- A rubber shaft seal keeps coolant out of a servo motor. This part is the surface that it runs on.
- Shaft: 40.01 mm journal, unhardened. The part may occupy it from 3 to 17.25 mm behind the mounting flange, where it meets a circlip.
- Seal: standard 50 x 68 x 8 in fluoroelastomer, from 5 to 13 mm, pushed over the part from the front. Its lip touches at about 7.5 mm.
- 3,000 rpm in both directions, with oil, coolant and fine chips outside.
- No leak is allowed along the shaft underneath; the motor is rated IP67.
- 1,500 a year.

The lip rubs at π x 0.05 m x 50 /s = 7.9 m/s with grit about, so the track must be hard. A separate ring in 100Cr6, hardened to 58 HRC, gives that without hardening the whole shaft. It is turned from tube, then ground by plunging straight in. A feed spiral on the track would pump oil in one direction of rotation.

The bore is 39.97 mm, 0.04 mm tight on the journal. That closes the path underneath and carries the lip's drag. The hoop stress at the bore is about 170 MPa, low for this steel.

At 14.25 mm long it fills the space up to the circlip and puts the lip 4.5 mm from the front end, on the plain cylinder. Chamfers of 0.8 mm start it on the shaft and ease the seal over its edge.

CAD program (FreeCAD, mm):

```python
"""Seal sleeve. z = 0 is its front end, 3 mm behind the mounting flange; z runs to the rear."""

import FreeCAD as App
import Part
from FreeCAD import Vector

FRONT_BEARING, FRONT_BEARING_Z = (40, 80, 18), 19
SEAL = (50, 68, 8)
CLIP_T = 1.75
SLEEVE_Z, SLEEVE_BORE, SLEEVE_EDGE = 3, FRONT_BEARING[0] - 0.03, 0.8
SLEEVE_L = FRONT_BEARING_Z - CLIP_T - SLEEVE_Z


def ring_section(bore, outside, z0, z1, edge):
    r0, r1 = bore / 2, outside / 2
    points = [
        Vector(r0, 0, z0 + edge),
        Vector(r0, 0, z1 - edge),
        Vector(r0 + edge, 0, z1),
        Vector(r1 - edge, 0, z1),
        Vector(r1, 0, z1 - edge),
        Vector(r1, 0, z0 + edge),
        Vector(r1 - edge, 0, z0),
        Vector(r0 + edge, 0, z0),
    ]
    return Part.Face(Part.makePolygon(points + points[:1]))


section = ring_section(SLEEVE_BORE, SEAL[0], 0, SLEEVE_L, SLEEVE_EDGE)
sleeve = section.revolve(Vector(0, 0, 0), Vector(0, 0, 1), 360)

result = sleeve
Part.show(result)
```
